This is the forearm housing of a small robot, hosed down to IP65, 1,000 a year. Heights run along its roll axis from the elbow axis. At 115 mm it bolts to a drive's output: 45 mm pilot, eight M5 on 34 mm, 4 mm dowel at 19 mm radius. The drive's fixed flange, 95 mm across, lies below that, and a seal 104 mm across and 5 mm wide starts at 100.5 mm. The wrist seats at 253 mm with four M4 at x ±43.2, y ±33 mm and 4 mm dowels at x −35, y ±27 mm. Its two motors, on plates 51 mm wide, enter there and reach down to 153 mm. A valve plate, 76 × 108 mm, closes the +x side at 181 mm, on a flat 45 mm from the roll axis, with four M4 at y ±32 mm, 38 mm above and below its middle. A cable tube, 21 mm across at its collar, comes up through the drive's output. Inside, a cable post takes an M4 at y −30 mm on the root's upper face, and the forearm's earth lead an M4 at x 34, y 21 mm, at 144 mm. Outside, a tie saddle takes an M3 on the −y side at x 20 mm, at 244 mm. The tool flange, 40 mm across and 70 mm from the tilt axis at 310 mm, swings 132.5° toward +x. Bending reaches 96 N m and torsion 65 N m.

The housing must be round at the drive, nearly rectangular at the wrist, and hollow between. That suits a sand casting in A356 with cores, heat treated, milled and painted. The skin starts 112 mm across and ends as a rounded rectangle 97 × 118 mm, with a general wall of 7 mm.

At the root, an 8 mm hub takes the output screws, with stepped bores below it for the seal and the fixed flange. The wrist end has a 54 × 108 mm mouth, so the motor plates pass with 1.5 mm each side. An O-ring groove 2 mm wide runs round the mouth, inside the screws.

A 54 × 88 mm window under the valve plate gives access to the plugs. The tie saddle's M3 thread goes right through the wall, so its screw is set in anaerobic sealing compound to keep the water out. At full swing the tool flange's edge comes down to 310 − 70 × 0.676 − 20 × 0.737 = 248 mm, 5 mm below the wrist face. A 42 mm round scoop in the rim makes room for it.

The part in FreeCAD (millimetres):

```python
"""Forearm."""

import math
import FreeCAD as App
import Part
from FreeCAD import Vector

FOREARM_L = 310
WRIST_TURN = 132.5
GAP = 1.5  # between two castings that turn on each other
ELBOW_NECK = 99
FOREARM_ROOT = ELBOW_NECK + GAP
WRIST_SEAM = 253
FOREARM_ROWS = ((FOREARM_ROOT, 56, 56, 2), (126, 59, 59, 2), (151, 58, 59, 2.1), (177, 55, 59, 2.5), (202, 52, 60, 3.5), (228, 50, 60, 5.2), (WRIST_SEAM, 48.5, 59, 8))
LEAD_IN = 0.4
SPOT = 1.5
PITCH = {4: 0.7}
CLEAR = {5: 5.5}
PILOT = 2
DOWEL_D = 4
DRIVE_20 = {
    "ring_d": 45,  # inner ring of the crossed roller bearing, which is the output
    "tube_d": 18,
    "out_pcd": 34,
    "out_m": 5,
    "body_d": 77,  # gear housing
    "flange_d": 95,
    "flange_t": 7,
    "flange_m": 4,
    "seat": 16,  # from the output face to the fixed link's face
    "seal_d": 104,
    "seal_w": 5,
    "wall": 8,  # of the moving link, under its screws
}
OUTPUT_Z = ELBOW_NECK + DRIVE_20["seat"]
FOREARM_HUB = OUTPUT_Z + DRIVE_20["wall"]
FOREARM_WALL, FOREARM_DECK, FOREARM_MOUTH, MOUTH_DEPTH = 7, 16, (54, 108, 9), 50
BELLY = Vector(45, 0, 181)
BELLY_PLATE, BELLY_WINDOW, BELLY_RIM = (76, 108, 10), (54, 88, 7), 10
EARTH_LUG, EARTH_LUG_W = Vector(BELLY.x - BELLY_RIM - 1, 21, 144), 12  # cast on inside the window, for the forearm's own earth screw
SIDE_SADDLE = Vector(20, -57.2, 244)
FOREARM_POST = Vector(0, -30, FOREARM_HUB)
SEAM_GROOVE = (2, 1.15)
SEAM_OUT = 1.8
FORK_DOWELS = ((-35, 27), (-35, -27))
FLANGE_D = 40
X, Y, Z = Vector(1, 0, 0), Vector(0, 1, 0), Vector(0, 0, 1)


def circle_of(pcd, count, start=0):
    return tuple((pcd / 2 * math.cos(a), pcd / 2 * math.sin(a)) for a in (math.radians(start + 360 * k / count) for k in range(count)))


def corners(x, y):
    return ((x, y), (-x, y), (-x, -y), (x, -y))


FORK_SCREWS = corners(43.2, 33)
BELLY_SCREWS = corners(32, 38)


def oval(z, a, b, n):
    """A full oval round z, half sizes a along x and b along y, which leans in from the parting at x = 0."""
    points = []
    for k in range(48):
        c, s = math.cos(k * math.tau / 48), math.sin(k * math.tau / 48)
        reach = (abs(c) ** n + abs(s) ** n) ** (-1 / n)
        points.append(Vector(a * reach * c, (b - (n - 2) / 6 * abs(reach * c)) * reach * s, z))
    curve = Part.BSplineCurve()
    curve.interpolate(Points=points, PeriodicFlag=True, Parameters=[float(k) for k in range(49)])
    return Part.Wire([curve.toShape()])


def forearm_skin(rows=FOREARM_ROWS):
    return Part.makeLoft([oval(*row) for row in rows], True, False, False, 8)


def slab(low, high, r, axis):
    """A box between two corner points, with radius r on the edges along the axis."""
    size = high - low
    box = Part.makeBox(size.x, size.y, size.z, low)
    return box.makeFillet(r, [e for e in box.Edges if abs(e.tangentAt(e.FirstParameter).dot(axis)) > 0.99])


def bore(at, way, d, depth):
    return Part.makeCylinder(d / 2, depth, at, way)


def seat(at, way, d, depth):
    """A bore with a lead-in."""
    return [Part.makeCone(d / 2 + LEAD_IN, d / 2, LEAD_IN, at, way), bore(at + way * LEAD_IN, way, d, depth - LEAD_IN)]


def tap(at, way, m, depth):
    """A blind thread and its core hole."""
    return [bore(at, way, m, depth), bore(at, way, m - PITCH[m], depth + 3 * PITCH[m])]


def ream(at, way, d, depth):
    return [bore(at, way, d, depth), bore(at, way, d - 0.2, depth + 1)]


def output_seat(d, cable_way=5):
    """What a moving link has toward its cartridge: seal bore, room for the housing, pilot, cable way, dowel and screw ring."""
    at = lambda z, x=0, y=0: Vector(x, y, OUTPUT_Z + z)
    mouth, heads = GAP - d["seat"], d["flange_t"] + d["flange_m"] + 1.5 - d["seat"]
    flange_room, body_room = d["flange_d"] + 3, d["body_d"] + 4
    return [*seat(at(mouth), Z, d["seal_d"], d["seal_w"]),
            bore(at(mouth + d["seal_w"]), Z, flange_room, heads - mouth - d["seal_w"]),
            bore(at(heads), Z, body_room, -PILOT - heads),
            *seat(at(-PILOT), Z, d["ring_d"], PILOT),
            bore(at(0), Z, d["tube_d"] + cable_way, d["wall"] + 2),
            *ream(at(0, d["out_pcd"] / 2 + 2), Z, DOWEL_D, 5),
            *(bore(at(0, x, y), Z, CLEAR[d["out_m"]], d["wall"]) for x, y in circle_of(d["out_pcd"], 8, 22.5))]


def forearm_room():
    room = forearm_skin(tuple((z, a - FOREARM_WALL, b - FOREARM_WALL, n) for z, a, b, n in FOREARM_ROWS))
    floor, deck = FOREARM_HUB + SPOT, WRIST_SEAM - FOREARM_DECK
    room = room.common(Part.makeBox(200, 200, deck - floor, Vector(BELLY.x - BELLY_RIM - 200, -100, floor)))
    lug = slab(EARTH_LUG + Vector(-11, -EARTH_LUG_W / 2, EARTH_LUG_W / 2 - 40), EARTH_LUG + Vector(2, EARTH_LUG_W / 2, EARTH_LUG_W / 2), 5, X)
    return room.cut(lug)


def mouth_slab(w, h, r, depth):
    """A rounded rectangle that goes down from the wrist's seam."""
    return slab(Vector(-w / 2, -h / 2, WRIST_SEAM - depth), Vector(w / 2, h / 2, WRIST_SEAM), r, Z)


def belly_slab(w, h, r, depth, above=0):
    return slab(BELLY + Vector(-depth, -w / 2, -h / 2), BELLY + Vector(above, w / 2, h / 2), r, X)


def seam_line():
    """The middle of the O-ring's groove round the forearm's mouth."""
    w, h, r = FOREARM_MOUTH
    return w + 2 * SEAM_OUT, h + 2 * SEAM_OUT, r + SEAM_OUT


FOREARM_ROOT_CUTS = [*output_seat(DRIVE_20),
                     bore(FOREARM_POST - Z * (DRIVE_20["wall"] + PILOT), Z, 4, DRIVE_20["wall"] + PILOT + SPOT)]

FOREARM_END_CUTS = [mouth_slab(*FOREARM_MOUTH, MOUTH_DEPTH),
                    bore(Vector(0, 0, FOREARM_HUB), Z, 46, SPOT + 1),
                    bore(FOREARM_POST, Z, 23, SPOT + 1)]
for x, y in FORK_SCREWS:
    FOREARM_END_CUTS += tap(Vector(x, y, WRIST_SEAM), -Z, 4, 11.2)
for x, y in FORK_DOWELS:
    FOREARM_END_CUTS += ream(Vector(x, y, WRIST_SEAM), -Z, DOWEL_D, 5)

FOREARM_BELLY_CUTS = [belly_slab(BELLY_PLATE[0] + 30, BELLY_PLATE[1] + 2, 11, 0, 16),
                      belly_slab(*BELLY_WINDOW, BELLY_RIM + 1)]
for y, z in BELLY_SCREWS:
    FOREARM_BELLY_CUTS += tap(BELLY + Vector(0, y, z), -X, 4, 6.3)
FOREARM_BELLY_CUTS += tap(EARTH_LUG, -X, 4, 6.3)

FOREARM_SIDE_CUTS = [bore(SIDE_SADDLE, -Y, 12, 3), bore(SIDE_SADDLE, Y, 3, 7)]

scoop_way = Vector(math.sin(math.radians(WRIST_TURN)), 0, math.cos(math.radians(WRIST_TURN)))
FOREARM_SCOOP = bore(Vector(0, 0, FOREARM_L) + scoop_way * 56, scoop_way, FLANGE_D + 2, 36)

(w, h, r), (width, depth) = seam_line(), SEAM_GROOVE
groove = mouth_slab(w + width, h + width, r + width / 2, depth).cut(mouth_slab(w - width, h - width, r - width / 2, depth))

forearm = forearm_skin().cut(forearm_room())
for cutter in (*FOREARM_ROOT_CUTS, *FOREARM_END_CUTS, *FOREARM_BELLY_CUTS, *FOREARM_SIDE_CUTS, FOREARM_SCOOP, groove):
    forearm = forearm.cut(cutter)

result = forearm.removeSplitter()
Part.show(result)
```
